This part connects a bought submersible pump to the steel pipe bend that carries its hose.

The pump's outlet pad is 122 x 108 mm, with corners of 12 mm radius and a bore of 72 mm in its centre. Around it are four M8 threads, 12 mm deep, on a 100 x 80 mm rectangle, the longer side along the 122 mm. A soft gasket, 1.7 mm thick when tightened, lies on the pad. The bend is stainless tube, 76.1 x 2 mm, and ends at your part.

The pump pushes sandy water through at 1.2 bar. The floating hose can pull sideways with 500 N at its spigot's end, 150 mm from the pad. Stones of 45 mm pass, so leave no step in the bore. 20 a year.

The hose, not the pressure, sets the thickness. 500 N at 150 mm is 75 N m, and two bolts 80 mm from the other pair share it with about 470 N each. Pressure adds 490 N over all four. From bolt to pipe the lever is 26 mm, so an 8 mm plate sees about 35 MPa on a 40 mm wide strip. That also keeps the face from bowing between bolts.

It is stainless steel 316 like the bend, cut by laser. The outline matches the pump's pad. The bore is 72.1 mm, the same as the tube's inside, so the tube butts on the face, is welded round its outside and leaves no step for stones.

Four 9 mm holes take M8 x 20 bolts. Through plate and gasket they reach 10.3 mm into the 12 mm threads without bottoming.

The model, in FreeCAD:

```python
"""Outlet flange."""

import FreeCAD as App
import Part
from FreeCAD import Vector

THICK = 8
HOSE_D = 76.1
HOSE_WALL = 2
OUTLET, OUTLET_HOLES = (122, 108), (100, 80)  # along x first
CLEAR = {3: 3.4, 4: 4.5, 5: 5.5, 6: 6.6, 8: 9, 10: 11}  # ISO 273 clearance holes


def disc(d, x=0, y=0):
    return Part.makeCylinder(d / 2, THICK, Vector(x, y, 0))


def oblong(w, h, r):
    box = Part.makeBox(w, h, THICK, Vector(-w / 2, -h / 2, 0))
    return box.makeFillet(r, [e for e in box.Edges if e.BoundBox.ZLength > THICK / 2])


def grid(x, y):
    return [(i * x / 2, j * y / 2) for i in (-1, 1) for j in (-1, 1)]


plate = oblong(*OUTLET, r=12)
plate = plate.cut([disc(HOSE_D - 2 * HOSE_WALL)] + [disc(CLEAR[8], *spot) for spot in grid(*OUTLET_HOLES)])

result = plate
Part.show(result)
```
